This piece joins the knee module of a powered prosthesis to the leg's tube. A technician cuts the tube to set height, and turns it in this piece to set toe-out.

- Datum: the tube's axis, and the knee module's flat underside.
- The underside is 45 × 50 mm, centred 4.5 mm ahead of the axis. It is open in the middle, 43 mm across, and from there through its front edge, 24 mm wide, and its rear edge, 33 mm wide, which leaves a strip along each side. It has four M5 threads, centred 5 mm ahead, 34 mm apart front to back and 41 mm across.
- Tube: 30 mm outside, 25 mm inside, entering from below. Grip at least 30 mm of it.
- A 30 mm motor stands 38 mm behind the axis and can lean nearer during alignment.
- Loads: 135 N m of fore-and-aft bending where the tube enters; 50 N m of twist.
- Adjustment with one hex key, from the front or side.
- Indoors, with sweat. Ten a year.

The tube must turn when loosened and hold 50 N m when tight, so a split sleeve with one M5 pinch screw suits it. I mill it with its flange from 7075, which avoids a joint in the bending path.

The sleeve grips 33 mm. Its 36 mm outside is set 1 mm forward of the bore, leaving 4 mm of wall at the lug and 2 mm toward the motor.

A 3 mm slit ends in an 8 mm hole, which spreads the stress there. A 17 mm high gap frees the lug from the flange, so the screw closes the sleeve instead of bending the flange. At 5 N m the screw pulls up to 6 kN; I estimate 65 N m of grip, to be tested.

The flange is 5 mm thick, with a 3 mm fillet at the sleeve and spot faces for four screw heads.

The part in FreeCAD (millimetres):

```python
"""Tube clamp."""

import math

import FreeCAD as App
import Part
from FreeCAD import Vector

LINE_X = 6  # pylon and ankle axis, behind the knee axis
KNEE_DRIVE = (1, -142.5)
CLEAR = {3: 3.4, 4: 4.5, 5: 5.5, 6: 6.6}
LEAD_IN = 0.4
FAR = 70  # beyond the part: where open cuts end
CORNER = 5.5
FLANGE_T, FLANGE_R = 5, 4
FLANGE, PATTERN = (44, 49.6), (17, 20.5)  # length and width; half the spacing of its screws each way
PYLON_D = 30
PYLON_BORE = 25
SLEEVE_D, SLEEVE_END, SLEEVE_FLOOR, SLEEVE_ROOT = 36, 35, 2, 3
SLEEVE_SHIFT = 1  # the wall is thickest at the lug, and thinnest toward the ankle motor
LUG, PINCH_AT = (24, 28), (18.6, 28.5)  # the lug's reach and width; the screw's place ahead of the tube's axis and below the underside
LUG_GAP, LUG_GAP_R, LUG_ROOT = 17, 7.5, 19.2
SLIT, KEYHOLE, KEYHOLE_AT, SPOT_FACE = 3, 8, 12, 9
DOWN = Vector(0, 0, -1)
UP = Vector(0, 0, 1)


def box(x0, x1, y0, y1, z0, z1):
    return Part.makeBox(x1 - x0, y1 - y0, z1 - z0, Vector(x0, y0, z0))


def line(start, end):
    return Part.LineSegment(start, end).toShape()


def arc(centre, start, end):
    """The shorter arc from start to end."""
    middle = (start - centre) + (end - centre)
    middle.normalize()
    return Part.Arc(start, centre + middle * (start - centre).Length, end).toShape()


def drill(part, at, direction, d, depth, mouth=0):
    """A hole from a point, with a 90 degree mouth."""
    part = part.cut(Part.makeCylinder(d / 2, depth, at, direction))
    if mouth:
        part = part.cut(Part.makeCone(mouth / 2, d / 2, (mouth - d) / 2, at, direction))
    return part


def pattern(half, x=0):
    return [(x + u * half[0], v * half[1]) for u in (-1, 1) for v in (-1, 1)]


CLAMP_SHIFT = KNEE_DRIVE[0] - LINE_X  # of the tube clamp's flange from its sleeve


def opposite(p):
    """The point across the lug's middle plane."""
    return Vector(p.x, -p.y, p.z)


def sleeve_outline():
    r, w, tip_r = SLEEVE_D / 2, LUG[1] / 2, 0.5
    centre = Vector(-SLEEVE_SHIFT, 0, 0)
    reach = math.sqrt((r + CORNER) ** 2 - (w + CORNER) ** 2)
    corner = Vector(-SLEEVE_SHIFT - reach, w + CORNER, 0)
    tip = Vector(-LUG[0] + tip_r, w - tip_r, 0)
    back = Vector(r - SLEEVE_SHIFT, 0, 0)
    on_sleeve = centre + (corner - centre) * (r / (r + CORNER))
    on_lug = Vector(corner.x, w, 0)
    side = Vector(tip.x, w, 0)
    front = Vector(-LUG[0], tip.y, 0)
    return Part.Face(Part.Wire([
        arc(centre, back, on_sleeve),
        arc(corner, on_sleeve, on_lug),
        line(on_lug, side),
        arc(tip, side, front),
        line(front, opposite(front)),
        arc(opposite(tip), opposite(front), opposite(side)),
        line(opposite(side), opposite(on_lug)),
        arc(opposite(corner), opposite(on_lug), opposite(on_sleeve)),
        arc(centre, opposite(on_sleeve), back),
    ]))


def clamp_flange():
    flange = box(CLAMP_SHIFT - FLANGE[0] / 2, CLAMP_SHIFT + FLANGE[0] / 2, -FLANGE[1] / 2, FLANGE[1] / 2, 0, SLEEVE_END)
    corners = [e for e in flange.Edges if abs(e.CenterOfMass.z - SLEEVE_END / 2) < 0.01]
    return flange.makeFillet(FLANGE_R, corners)


def clamp_slit():
    return box(-FAR, 0, -SLIT / 2, SLIT / 2, KEYHOLE_AT, FAR)


def lug_gap():
    """It frees the lug from the flange."""
    gap = box(-FAR, -LUG_ROOT, -FAR, FAR, FLANGE_T, FLANGE_T + LUG_GAP)
    middle = FLANGE_T + LUG_GAP / 2
    root = [
        e for e in gap.Edges
        if abs(e.CenterOfMass.x + LUG_ROOT) < 0.01
        and abs(e.CenterOfMass.y) < 0.01
        and abs(e.CenterOfMass.z - middle) > 1
    ]
    return gap.makeFillet(LUG_GAP_R, root)


PINCH = Vector(-PINCH_AT[0], LUG[1] / 2, PINCH_AT[1])

# it hangs under the knee, z downward
clamp = box(-FAR, FAR, -FAR, FAR, 0, FLANGE_T)
sleeve = sleeve_outline().translated(Vector(0, 0, FLANGE_T)).extrude(Vector(0, 0, SLEEVE_END - FLANGE_T))
clamp = clamp.fuse(sleeve)
root = [
    e for e in clamp.Edges
    if abs(e.CenterOfMass.z - FLANGE_T) < 0.01
    and math.hypot(e.CenterOfMass.x, e.CenterOfMass.y) < FAR - 1
]
clamp = clamp.makeFillet(SLEEVE_ROOT, root)
clamp = clamp.common(clamp_flange())
clamp = clamp.cut(lug_gap())

top = Vector(0, 0, SLEEVE_END)
clamp = drill(clamp, top, DOWN, PYLON_D, SLEEVE_END - SLEEVE_FLOOR, PYLON_D + 2 * LEAD_IN)
clamp = drill(clamp, top, DOWN, PYLON_BORE, SLEEVE_END)

clamp = clamp.cut(clamp_slit())
clamp = drill(clamp, Vector(-LUG[0], 0, KEYHOLE_AT), Vector(1, 0, 0), KEYHOLE, LUG[0])

clamp = drill(clamp, PINCH, Vector(0, -1, 0), CLEAR[5], LUG[1] / 2)
clamp = drill(clamp, PINCH, Vector(0, -1, 0), 5, LUG[1])

for x, y in pattern(PATTERN, CLAMP_SHIFT):
    at = Vector(x, y, FLANGE_T)
    clamp = drill(clamp, at, DOWN, CLEAR[5], FLANGE_T)
    clamp = clamp.cut(Part.makeCylinder(SPOT_FACE / 2, SLEEVE_ROOT, at, UP))

result = clamp.removeSplitter()
Part.show(result)
```
